- Function: a crew member turns it by half a turn with a no. 50 hexalobular key (ISO 10664), and it swings the ring that locks a sewer crawler's camera.
- Heights count from the camera's axis; the spindle stands upright.
- Housing: 10.03 mm bore from 14 to 35.3 mm, then a round room of 17.4 mm up to 37.5 mm.
- Lid: from 37.5 to 40 mm, with a 15.3 mm hole. Nothing may stand above it.
- Ring: 31.6 mm outside, 25.7 mm inside. Its slot is 4.6 mm wide. It must swing 10 degrees to each side.
- Stop: a fixed 3 mm pin stands 8.5 mm from the spindle's axis and ends at 37.2 mm.
- It has to stay where it is left, despite vibration, and keep out 10 m of sewage.
- Hand torque: 0.2 N m.
- Yearly need: 200.

The ring's wall lies at a mean radius of about 14.3 mm, so 10 degrees each way asks for 2.5 mm of throw, if the pin has no play. But a 4 mm pin has play in the 4.6 mm slot: with 2.5 mm it would push the ring to only 9.4 degrees each way, 0.6 short of the need. So the throw is 2.7 mm, which gives 10.2 degrees. The pin stands that far off centre under the stem and reaches from 16.1 down to 13.1 mm, through most of the ring's wall. Its outside lies 4.7 mm from the spindle's axis, so it still passes down the 10.03 mm bore. Halfway round it would come within 0.1 mm of the slot's end, so the ring's designer is asked to make the slot 0.2 mm longer there. At both ends of the half turn the pin is at a dead centre, so the ring can't turn the spindle back. Halfway round, 0.2 N m makes the pin push with 0.2 / 0.0027 = 74 N.

The stem is 9.95 mm. An O-ring in a groove at 29 mm seals it, and its friction keeps the spindle set. A 17 mm flange under the lid makes it captive. A notch 1.6 mm deep runs half round this flange's rim over the stop pin and ends the turn.

The 15 mm head lies flush with the lid and has the key's recess, 3 mm deep. The whole is turned from 316, as the head stands in sewage; pin, notch and recess are milled.

CAD program (FreeCAD, mm):

```python
"""Lock spindle. z counts from the camera's axis."""

import math
import FreeCAD as App
import Part
from FreeCAD import Vector

LEAD = 0.4
GROOVE_DEEP = 1.15
NOSE_TOP = 40
LID_T = 2.5
RING_D = 31.6
LOCK_HEAD_D = 15
LOCK_KEY_DEEP = 3
LOCK_KEY = (8.95, 6.45, 0.8, 1.7)
LOCK_STEM_D = 10
LOCK_THROW = 2.7  # makes up for the pin's play in the ring's slot
LOCK_PIN_D = 4
LOCK_PIN_L = 3
LOCK_STOP_R = 8.5
LOCK_SEAL_Z = 29
STOP_SLOT_W = 3.2


def polar(r, degrees):
    return Vector(r * math.cos(math.radians(degrees)), r * math.sin(math.radians(degrees)), 0)


def belt(rounds):
    """The outline that a taut belt takes anticlockwise round circles (centre, radius); it passes inside a negative one."""
    normals = []
    for (a, ra), (b, rb) in zip(rounds, rounds[1:] + rounds[:1]):
        lean = math.acos(max(-1, min(1, round((ra - rb) / (b - a).Length, 12))))
        normals.append(math.degrees(math.atan2((b - a).y, (b - a).x) - lean))
    edges = []
    for k, (centre, r) in enumerate(rounds):
        after, r_after = rounds[(k + 1) % len(rounds)]
        turn = (normals[k] - normals[k - 1]) % 360 - (360 if r < 0 else 0)
        edges.append(Part.Arc(*(centre + polar(r, normals[k - 1] + turn * t) for t in (0, 0.5, 1))).toShape())
        start, end = centre + polar(r, normals[k]), after + polar(r_after, normals[k])
        if (end - start).Length > 1e-4:
            edges.append(Part.LineSegment(start, end).toShape())
    return Part.Face(Part.Wire(edges))


def pad(face, start, end):
    """Extrudes a face that lies on the XY plane between two heights."""
    return face.translated(Vector(0, 0, start)).extrude(Vector(0, 0, end - start))


def half_section(*steps):
    """The face to revolve about z, from (diameter, z)."""
    points = [Vector(d / 2, 0, z) for d, z in steps]
    return Part.Face(Part.makePolygon(points + points[:1]))


def hexalobe(lobes, roots, lobe_r, root_r):
    """A socket to ISO 10664."""
    return belt([(polar(roots / 2 + root_r, 30 * k), -root_r) if k % 2 else (polar(lobes / 2 - lobe_r, 30 * k), lobe_r) for k in range(12)])


def slot_arc(r, first, last, width):
    """A round-ended slot along an arc about the origin, between two angles."""
    inner, outer, middle = r - width / 2, r + width / 2, (first + last) / 2
    return Part.Face(Part.Wire([
        Part.Arc(polar(outer, first), polar(outer, middle), polar(outer, last)).toShape(),
        Part.Arc(polar(outer, last), polar(r, last) + polar(width / 2, last + 90), polar(inner, last)).toShape(),
        Part.Arc(polar(inner, last), polar(inner, middle), polar(inner, first)).toShape(),
        Part.Arc(polar(inner, first), polar(r, first) + polar(width / 2, first - 90), polar(outer, first)).toShape(),
    ]))


LID_Z = NOSE_TOP - LID_T
LOCK_FLANGE_Z = LID_Z - 2.2
LOCK_END = RING_D / 2 + 0.3

d, end, gland = LOCK_STEM_D - 0.05, LOCK_END, LOCK_STEM_D - 2 * GROOVE_DEEP
spindle = half_section((0, end), (d - 2 * LEAD, end), (d, end + LEAD), (d, LOCK_SEAL_Z - 1), (gland, LOCK_SEAL_Z - 1), (gland, LOCK_SEAL_Z + 1), (d, LOCK_SEAL_Z + 1), (d, LOCK_FLANGE_Z),
                       (17, LOCK_FLANGE_Z), (17, LID_Z - 0.1), (LOCK_HEAD_D, LID_Z - 0.1), (LOCK_HEAD_D, NOSE_TOP - 0.2), (LOCK_HEAD_D - 0.4, NOSE_TOP), (0, NOSE_TOP)).revolve(Vector(0, 0, 0), Vector(0, 0, 1), 360)
pin = Part.makeCylinder(LOCK_PIN_D / 2, LOCK_PIN_L + LEAD, Vector(0, -LOCK_THROW, end - LOCK_PIN_L))  # eccentric pin, at a dead centre at each end of the half turn; its root fills the stem's chamfer
spindle = spindle.fuse(pin).removeSplitter()
spindle = spindle.cut(pad(hexalobe(*LOCK_KEY), NOSE_TOP - LOCK_KEY_DEEP, NOSE_TOP))
notch = slot_arc(LOCK_STOP_R, 0.5, 179.5, STOP_SLOT_W)
spindle = spindle.cut(pad(notch, LOCK_FLANGE_Z, LID_Z + 0.1))

result = spindle.removeSplitter()
Part.show(result)
```
